- Joins a robot's sensor head to its turning shaft. The finished head is lowered onto it and must come off again for service.
- Datum: the shaft's 14 mm shoulder, heights upward.
- Shaft: 12.01 mm above the shoulder, ending at 16 mm, with a flat 5.5 mm from its axis at 5 mm height.
- The shaft is hollow. A four-core lead comes up through its 8 mm bore and must pass on through this part to the head, where it unplugs.
- Head plate: 3 mm plastic, underside at 14 mm. It has a 16.2 mm centre hole and three 3.4 mm holes at 11.5 mm radius, 120 degrees apart.
- A circuit board fixed under the plate has a 32 mm hole, which must pass over this part.
- Loads: 30 N down on the plate, 61 mm off the axis; 0.25 N·m of torque.
- Make one a year.

The head comes off with three screws while the hub stays on the shaft, so the flange has to pass the board's 32 mm hole. It is 30 mm across.

It is turned from aluminium bar. The bore is reamed to 12.04 mm, which slides on the shaft with little play over 16 mm. A 16 mm spigot, 2.5 mm high, centres the plate, so the screws don't have to.

The flange is 4 mm thick and tapped M3 in three places. The push on the rim tips the plate over the flange's edge with 30 × (61 − 15) = 1,380 N·mm. The worst screw then pulls about 42 N, little for M3 in 4 mm of aluminium.

Below the flange the hub narrows to 18 mm, which leaves the threads open underneath. An M3 set screw goes in there, 5 mm up. It bears on the shaft's flat, so the torque does not rest on friction alone.

The part in CadQuery (millimetres):

```python
"""Head hub."""

import math
import cadquery as cq

BEARING_BORE = 12
HUB_D, HUB_L, HUB_FLANGE_D, HUB_FLANGE_T, HUB_SPIGOT, HUB_SCREW_R, HUB_SET_Z = 18, 14, 30, 4, (16, 2.5), 11.5, 5
EDGE_BREAK = 0.3


def polar(r, angle):
    return r * math.cos(math.radians(angle)), r * math.sin(math.radians(angle))


def half_section(points):
    """A turned outline (radius, height), to be revolved about z."""
    return cq.Workplane("XZ").polyline(points).close()


HUB_BORE = BEARING_BORE + 0.04
HUB_SCREWS = [polar(HUB_SCREW_R, a) for a in (0, 120, 240)]

bore, under, spigot, top, c = HUB_BORE / 2, HUB_L - HUB_FLANGE_T, HUB_SPIGOT[0] / 2, HUB_L + HUB_SPIGOT[1], EDGE_BREAK
hub = half_section([(bore, c), (bore + c, 0), (HUB_D / 2 - c, 0), (HUB_D / 2, c), (HUB_D / 2, under), (HUB_FLANGE_D / 2, under), (HUB_FLANGE_D / 2, HUB_L),
                    (spigot, HUB_L), (spigot, top - 0.5), (spigot - 0.5, top), (bore, top)]).revolve(360, (0, 0, 0), (0, 1, 0))
screws = cq.Workplane("XY", origin=(0, 0, under)).pushPoints(HUB_SCREWS).circle(3 / 2).extrude(HUB_FLANGE_T)
set_screw = cq.Workplane("YZ", origin=(0, 0, HUB_SET_Z)).circle(3 / 2).extrude(HUB_D)

result = hub.cut(screws).cut(set_screw)
```
